A servo motor's rotor has to be balanced by adding small amounts of putty at both ends, for speeds up to 4500 rpm. Its magnets lie round a 21 mm core and reach 26 mm across; the stator's bore is 27 mm. A plate is bonded to each end of the core, over a shaft seat of 11.97 mm, and the front one also spaces the core 1.5 mm from a 14 mm shaft collar. The yearly need is 20,000.

Lying against the magnets' ends, a steel plate would short part of their field, so this one is brass, C260. It is a flat stamping, 1.5 mm thick as the space at the collar asks, and the same piece serves both ends.

The outside is 25 mm. That covers most of the magnets' end faces and stays 1 mm clear of the stator all round. The 12.15 mm bore slips over the shaft seat with 0.18 mm to spare.

Eight 2 mm holes on a 9.4 mm radius hold the putty. They are 45 degrees apart, so a correction in any direction can be shared between two neighbouring holes. The core closes them at the back, and the hole's wall holds the putty against the spin.

CAD program (build123d, mm):

```python
"""Balance plate."""

from build123d import *

POLES = 8
ROTOR_BORE = 12
BALANCE_D, BALANCE_BORE, BALANCE_T, BALANCE_HOLE, BALANCE_R = 25, ROTOR_BORE + 0.15, 1.5, 2, 9.4
UP = (Align.CENTER, Align.CENTER, Align.MIN)


def tube(inside, outside, length):
    with BuildPart() as p:
        Cylinder(outside / 2, length, align=UP)
        Hole(inside / 2)
    return p.part


with BuildPart() as p:
    add(tube(BALANCE_BORE, BALANCE_D, BALANCE_T))
    with PolarLocations(BALANCE_R, POLES):
        Hole(BALANCE_HOLE / 2)  # take balancing putty

result = p.part
```
